Cabinet doors with sprung hinges need something for the fingertips to pull. It is the only thing on a plain, nearly black front, so it should look bright and finished from every side.

- It sits on the flat door face, over a 6 mm hole.
- An M4 screw comes out of that hole, square to the face, and stands 9 mm proud. It is tightened from behind the door.
- The doors are a pair, with the two grips' centres 110 mm apart. Leave room for a hand between them.
- It may stand at most 30 mm out from the door.
- Indoor use, often with damp or greasy hands.
- Two per cabinet, 40,000 a year.

At 40,000 a year a die pays for itself, so I cast the knob in zinc, then tumble and nickel-plate it. The head is 25 mm across, and the whole knob stands 18 mm off the door. The rim's underside is 12 mm from the door, with nearly 7 mm from the rim's outer edge in to the stem for the fingertips. The rim's edges are rounded where they pull.

The die parts at the rim. The stem narrows from 11.6 mm at the head to 11 mm at the foot, so that it draws. A shallow hollow behind the head keeps its walls near 2.5 mm; solid, it would be a thick lump that cools slowly and sinks.

The stem is drilled 3.3 mm, 14.5 mm deep, and tapped M4 for 11 mm. The screw's 9 mm engage fully, 2.25 diameters, and can't bottom before the foot is tight. Above the drilling, 3.5 mm of zinc remains, or about 2.5 mm over the drill's point.

The part in CadQuery (millimetres):

```python
"""Knob. Its foot on z = 0. The head is hollow behind, and the die parts at its rim."""

import math

import cadquery as cq

KNOB_D = 25
KNOB_H, KNOB_RIM_Z, KNOB_RIM_H, KNOB_DOME, KNOB_ROUND = 18, 12, 4.5, 1.5, 2
KNOB_FOOT_D, KNOB_NECK_D, KNOB_WALL, KNOB_DRAFT, KNOB_EASE = 11, 11.6, 2.5, 0.2, 1
KNOB_THREAD = 4
KNOB_TAP_DEPTH = 11
KNOB_DRILL = 3.3
KNOB_DRILL_DEPTH = 14.5

r, edge, roof = KNOB_D / 2, KNOB_RIM_Z + KNOB_RIM_H, KNOB_H - KNOB_DOME / 2 - KNOB_WALL

# the dome's arc is level at the axis
dome_x, dome_h = r - KNOB_DRAFT, KNOB_H - edge
dome_r = (dome_x**2 + dome_h**2) / (2 * dome_h)
dome_mid = (dome_x / 2, KNOB_H - dome_r + math.sqrt(dome_r**2 - (dome_x / 2) ** 2))


def circles_at(z):
    return lambda e: abs(e.Center().z - z) < 0.1


knob = (
    cq.Workplane("XZ")
    .polyline([
        (0, 0), (KNOB_FOOT_D / 2, 0), (KNOB_NECK_D / 2, roof), (r - KNOB_WALL - KNOB_DRAFT, roof),
        (r - KNOB_WALL, KNOB_RIM_Z), (r, KNOB_RIM_Z), (r - KNOB_DRAFT, edge),
    ])
    .threePointArc(dome_mid, (0, KNOB_H))
    .close()
    .revolve(360, (0, 0, 0), (0, 1, 0))
)
knob = knob.edges("%CIRCLE").filter(circles_at(edge)).fillet(KNOB_ROUND)
knob = knob.edges("%CIRCLE").filter(circles_at(roof)).fillet(KNOB_EASE)
knob = knob.edges("%CIRCLE").filter(circles_at(KNOB_RIM_Z)).fillet(KNOB_EASE)  # where the fingers pull

knob = knob.faces("<Z").workplane().hole(KNOB_DRILL, KNOB_DRILL_DEPTH)
knob = knob.faces("<Z").workplane().hole(KNOB_THREAD, KNOB_TAP_DEPTH)

result = knob
```
